Liquid leaves a chiller tank through a short hose between its sump and the drain at the front. Design the connection on the sump's side; 2,000 are needed a year. The sump is a stainless 304 cup, 16 mm outside and 12 mm bore, with an 8.2 mm cross hole. The silicone hose has a 7.5 mm bore and 1.75 mm wall. Measured from the sump's outer face, it starts at 4 mm, and a 6 mm wide ear clip is centred at 8 mm. The joint on the sump is permanent, sees water or glycol from -10 to 40 °C, and carries only about 200 mm of liquid head.

A permanent wet joint on a 304 cup calls for a weld, so this is turned from 304 too; free-cutting 303 would weld poorly.

The body is 8 mm in diameter and slides into the 8.2 mm hole. Its 21 mm length allows 3.5 mm for the sump's wall and a little of its bore, and leaves 17.5 mm outside. A 6 mm bore keeps 1 mm of wall for the weld.

The hose stretches from 7.5 to 8 mm on the plain part. Near the end a bead rises to 9 mm, beyond the clip, so a pull on the hose draws the clip against the bead. The tip tapers to 7.6 mm, close to the hose's own bore, to start it by hand. With 2 kPa inside, one bead and one clip are enough.

The model, in FreeCAD:

```python
"""Spigot. Its inner end is at z = 0, the sump's outer face at z = 3.5, and the hose's side beyond."""

import FreeCAD as App
import Part
from FreeCAD import Vector

SPIGOT_D, SPIGOT_BORE, SPIGOT_L = 8, 6, 21


def turned(*profile):
    """A round body from its outline of (radius, z), end to end."""
    outline = [(0, profile[0][1]), *profile, (0, profile[-1][1])]
    points = [Vector(r, 0, z) for r, z in outline]
    face = Part.Face(Part.makePolygon(points + points[:1]))
    return face.revolve(Vector(0, 0, 0), Vector(0, 0, 1), 360)


def tail(d, end):
    """Outline of a hose tail's bead, up to its tip at z = end."""
    return [(d / 2, end - 5), (d / 2 + 0.5, end - 3.5), (d / 2 + 0.5, end - 3), (d / 2 - 0.2, end)]


SPIGOT_PROFILE = [(SPIGOT_D / 2, 0), *tail(SPIGOT_D, SPIGOT_L)]

spigot = turned(*SPIGOT_PROFILE)
spigot = spigot.cut(Part.makeCylinder(SPIGOT_BORE / 2, SPIGOT_L + 2, Vector(0, 0, -1)))

result = spigot
Part.show(result)
```
